Frame under a robot vacuum's brush roller. Owners take it off by hand to clear hair. Zero is the floor below the roller's middle, forward −y, left +x; mm.

- Roller Ø36 x 149, axis at z 18, must reach the floor.
- Its floating tray ends at z 15, over x ±80, y ±21.5, walls 2 thick. The drive closes its right end. A bearing cap, 10 wide, hangs to z 13 in the left end wall.
- The tray offers four slots, 8.6 x 2.8, at (±60, ±24.6), through lugs from z 15 to 17.
- A rubber scraper hangs behind the roller by eight 1.9 studs at y 17.2, 20 apart.
- The chassis opening is y ±28. Slots 4 wide at x ±54.4 run forward to y −37.5; finger hollows lie at x ±66 to ±81, back to y 37.
- Door strips strike it with up to 24 N and must lift the tray.
- 60,000 a year.

It has to flex at its latches and slide over door strips, and ABS does both in one moulding.

The plate is 1.8 mm thick with its underside at z 4.5. Its opening, 150.6 x 30.5 mm, lets the roller through with over 1 mm to spare before and behind it. Walls at front, rear and left continue the tray down to the plate, so air enters mainly at the roller.

Four latches, about 1.6 mm thick, hook 0.6 mm behind the lugs. Over 11 mm of length that strains them by 1.5 x 1.6 x 0.6 / 11² = 1.2%. The backs of the hooks slope, so a firm pull at two rear finger tabs frees them.

A blow from a strip shouldn't reach the latches. Four small pegs enter the tray's corners, and the rear two take it: 24 N on 2 x 3.6 mm² is about 3.3 MPa. The rear latches do touch first, as they have 0.1 mm of play and the pegs 0.2, but they bend that last 0.1 mm under less than 3 N. Two skids run forward to y −36 and climb to z 11, so a strip meets a slope. Holes of 1.8 mm grip the scraper's studs.

The posts under the two left pegs run on to x 79, halfway into the left wall. If they ended at x 77.7, as far out as the right ones, they would stand only 0.3 to 0.5 mm from the wall, over a depth of 8 mm, and a fin of mould steel that thin would soon break. Ending them at its face, x 78, wouldn't do: the draft on both would still open a gap of almost 0.2 mm toward the top. The two corners become about 4 mm thick, and may sink a little on the outside, where nothing fits against them.

CAD program (CadQuery, mm):

```python
"""Guard."""

import cadquery as cq

THIN = 1.8
DRAFT = 0.6
SHUT_OFF = 3  # the lean of an edge along which the mould's halves shut on each other
ROLLER_R = 18
ROLLER_HALF = 75
TRAY_PIVOT = (-50, 15)
TRAY_R, TRAY_X, TRAY_Z = 21.5, 80, TRAY_PIVOT[1]
LATCH_X, GUARD_Z, SKID_X, SKID_TIP = 60, 4.5, 54.4, (-36, 11)
GUARD_TAB, SCRAPER_STUDS = (66.5, 79, 28), [(x, 17.2) for x in range(-70, 71, 20)]


def level(z):
    """A horizontal workplane at height z."""
    return cq.Workplane("XY", origin=(0, 0, z))


top = GUARD_Z + THIN
body = (
    cq.Workplane("YZ", origin=(0.3 - TRAY_X, 0, 0))
    .polyline([(-TRAY_R + 1.2, GUARD_Z), (TRAY_R, GUARD_Z), (TRAY_R, top), (-TRAY_R, top), (-TRAY_R, top - 0.6)])
    .close()
    .extrude(2 * TRAY_X - 0.3)
)
body = body.union(
    level(GUARD_Z).rarray(2 * LATCH_X, 1, 2, 1).rect(10, 53).extrude(THIN).edges("|Z").fillet(1)
)

# a fingertip pulls it off by these
x0, x1, y1 = GUARD_TAB
y0 = TRAY_R - 2
body = body.union(
    level(GUARD_Z)
    .center(0, (y0 + y1) / 2)
    .rarray(x0 + x1, 1, 2, 1)
    .rect(x1 - x0, y1 - y0)
    .extrude(THIN)
    .edges("|Z")
    .fillet(2)
)
body = body.cut(level(GUARD_Z).pushPoints(SCRAPER_STUDS).circle(1.8 / 2).extrude(THIN))

# The wall: two long sides and one end
sides = (
    level(top)
    .center(0.15, 0)
    .rarray(1, 2 * TRAY_R - 2, 1, 2)
    .rect(2 * TRAY_X - 0.3, 2)
    .extrude(TRAY_Z - top, taper=DRAFT)
)
end = level(top).center(TRAY_X - 1, 0).rect(2, 2 * TRAY_R).extrude(TRAY_Z - top, taper=DRAFT)
body = body.union(sides.union(end))
body = body.edges(
    cq.selectors.NearestToPointSelector((0, TRAY_R - 2, top))
    + cq.selectors.NearestToPointSelector((0, 2 - TRAY_R, top))
    + cq.selectors.NearestToPointSelector((TRAY_X - 2, 0, top))
).fillet(THIN / 2)

body = body.cut(level(ROLLER_R - 5).center(TRAY_X - 1, 0).rect(6, 10.4).extrude(TRAY_Z - ROLLER_R + 5))
body = body.cut(
    level(GUARD_Z)
    .center(0, -0.25)
    .rect(2 * (ROLLER_HALF + 0.3), 30.5)
    .extrude(THIN)
    .edges("|Z")
    .fillet(2)
)

# Four tabs that enter the tray, so that no push shifts the guard off its latches
for way in (1, -1):
    y = way * (TRAY_R - 2.7)
    # the left posts run into the wall, as a slot between would be too thin to mould
    for x, width in ((-ROLLER_HALF - 1.6, 2.2), (ROLLER_HALF + 2.25, 3.5)):
        body = body.union(level(top).center(x, y).rect(width, 2.8).extrude(TRAY_Z - top, taper=DRAFT))
    body = body.union(
        level(TRAY_Z)
        .center(0, way * (TRAY_R - 3))
        .rarray(2 * (ROLLER_HALF + 1.6), 1, 2, 1)
        .rect(1.9, 1.9)
        .extrude(2.5, taper=8)
    )

# Two skids that lift the tray over a threshold
skid_planes = level(GUARD_Z).rarray(2 * SKID_X, 1, 2, 1).rect(1.9, 80).extrude(21 - GUARD_Z, taper=DRAFT)
skid = (
    cq.Workplane("YZ")
    .polyline([
        (-TRAY_R + 1, GUARD_Z),
        (-27, GUARD_Z),
        SKID_TIP,
        (SKID_TIP[0] + 0.1, SKID_TIP[1] + 1),
        (-TRAY_R + 1, SKID_TIP[1] + 1),
    ])
    .close()
    .extrude(70, both=True)
)
body = body.union(skid.intersect(skid_planes))

# Four latches; their backs slope, so that a firm pull takes the guard off
latch_planes = level(top).rarray(2 * LATCH_X, 1, 2, 1).rect(8.2, 60).extrude(21 - top, taper=SHUT_OFF)
hook = [
    (24.1, top),
    (25.7, top),
    (25.9, TRAY_Z + 2),
    (26.6, TRAY_Z + 2.7),
    (26.6, TRAY_Z + 3),
    (25.3, TRAY_Z + 5.4),
    (24.5, TRAY_Z + 5.4),
]
for way in (1, -1):
    latches = cq.Workplane("YZ").polyline([(way * y, z) for y, z in hook]).close().extrude(70, both=True)
    body = body.union(latches.intersect(latch_planes))
body = body.cut(level(GUARD_Z).rarray(2 * LATCH_X, 2 * 26.7, 2, 2).rect(8.6, 2).extrude(THIN))

result = body
```
